- Job: keeps knocks off the outer side of a drone's motor and its housing, in vans and against tailgates.
- Datum: the rotor's axis; x points outward along the arm, z is up from the arm's axis. All in mm.
- Housing: 92 across at z = 0, 85 across lower down, with its floor at z = −40. Its cooling depends on the rotor's downwash.
- Fixing: three bosses with M3 threads, faces at z = −48, at (26, ±19.5) and (33, 0).
- Motor: turns, 88 across, from z = 3.5 up.
- A spray fitting 21 across hangs on the axis. Its screws at (0, ±21) must stay within reach from below.
- Room: blades sweep above z = 30. Keep within 80 of the axis, as the folded arm hangs close to the ground.
- Crop chemicals and sun.
- 1,800 a year.

The guard has to take a knock at motor height, yet is held only from below, and air must reach the housing. So it is an open cage: a rail on five posts over a trussed floor 4 mm thick, spanning 61° to each side of the arm's line.

The rail's top is at z = 13, well under the blades. Its inner radius is 62.5 mm, which leaves 18.5 mm to the turning motor when it bends in. Its outer radius is 67 mm.

I mould it in PA6-GF30, which is tough and stands most crop chemicals. The inside widens from 54.5 mm radius at the floor to 62.5 mm at the rail. One tapered core therefore draws out upward and shuts against the cavity between the posts, so the windows need no slides.

The floor is cut away round the axis, so the fitting's screws stay free. Three M3 × 10 screws hold it, with 6 mm of thread in the bosses.

The model, in FreeCAD:

```python
"""Guard. A cage round the outer side of the motor: a rail on five posts, over a trussed floor."""

import math
import FreeCAD as App
import Part
from FreeCAD import Vector

GUARD_SCREWS = [(26, -19.5), (33, 0), (26, 19.5)]
GUARD_TOP, GUARD_FLOOR, GUARD_FLOOR_T, GUARD_R = 13, -48, 4, (54.5, 62.5)     # inside radius at the floor and at the rail
GUARD_SPAN, GUARD_POSTS, GUARD_RAIL = 61, (-58, -29, 0, 29, 58), (4.5, 3)
GUARD_PAD_SPAN, GUARD_PAD_H = 20, 6     # the rail is deeper at its ends


def sin(angle):
    return math.sin(math.radians(angle))


def cos(angle):
    return math.cos(math.radians(angle))


def polar(radius, angle, across=0):
    return (radius * cos(angle) - across * sin(angle), radius * sin(angle) + across * cos(angle))


def outline(points, z):
    """A closed polygon at height z."""
    return Part.makePolygon([Vector(x, y, z) for x, y in [*points, points[0]]])


def guard_radius(z):
    return GUARD_R[0] + (GUARD_R[1] - GUARD_R[0]) * (z - GUARD_FLOOR) / (GUARD_TOP - GUARD_FLOOR)


def sector(inner, outer, span, z, height, middle=0):
    """Part of a ring that stands on z and reaches span degrees to each side of middle."""
    start = middle - span
    edge = Part.makeLine(Vector(*polar(inner, start), z), Vector(*polar(outer, start), z))
    return edge.revolve(Vector(0, 0, 0), Vector(0, 0, 1), 2 * span).extrude(Vector(0, 0, height))


def bar(a, b, width, z, height):
    """A straight bar from a to b."""
    angle = math.degrees(math.atan2(b[1] - a[1], b[0] - a[0]))
    length = math.hypot(b[0] - a[0], b[1] - a[1])
    box = Part.makeBox(length, width, height, Vector(0, -width / 2, 0))
    box.Placement = App.Placement(Vector(*a, z), App.Rotation(Vector(0, 0, 1), angle))
    return box


bottom, (width, height) = GUARD_FLOOR - GUARD_FLOOR_T, GUARD_RAIL

rail = sector(GUARD_R[1] - 1, GUARD_R[1] + width, GUARD_SPAN, GUARD_TOP - height, height)
cage = []
for way in (1, -1):
    cage.append(sector(GUARD_R[1] - 1, GUARD_R[1] + width - 0.2, GUARD_PAD_SPAN / 2, GUARD_TOP - GUARD_PAD_H,
                       GUARD_PAD_H - height, way * (GUARD_SPAN - GUARD_PAD_SPAN / 2 - 0.5)))
for angle in GUARD_POSTS:
    ends = [outline([polar(guard_radius(z) + r, angle, y) for r, y in ((-1, -2.9), (3.8, -1.4), (3.8, 1.4), (-1, 2.9))], z)
            for z in (bottom, GUARD_TOP - 1)]
    cage.append(Part.makeLoft(ends, True, True))
guard = rail.multiFuse(cage).removeSplitter()

# the seam of the cone lies on the open side
room = Part.makeCone(GUARD_R[0], GUARD_R[1], GUARD_TOP - GUARD_FLOOR, Vector(0, 0, GUARD_FLOOR))
room.rotate(Vector(0, 0, 0), Vector(0, 0, 1), 180)
guard = guard.cut(room)

floor = sector(GUARD_R[0] - 5, GUARD_R[0], GUARD_SPAN, bottom, GUARD_FLOOR_T)
truss = [sector(27, 37, 47, bottom, GUARD_FLOOR_T)]
for post, root in ((58, 44), (29, 41), (29, 16), (0, 13)):
    for way in (1, -1):
        a, b = polar(GUARD_R[0] - 2.5, way * post), polar(34, way * root)
        truss.append(bar(a, b, 3.5, bottom, GUARD_FLOOR_T))
floor = floor.multiFuse(truss).removeSplitter()
guard = guard.fuse(floor).removeSplitter()

for x, y in GUARD_SCREWS:
    guard = guard.cut(Part.makeCylinder(3.2 / 2, GUARD_FLOOR_T, Vector(x, y, bottom)))

result = guard
Part.show(result)
```
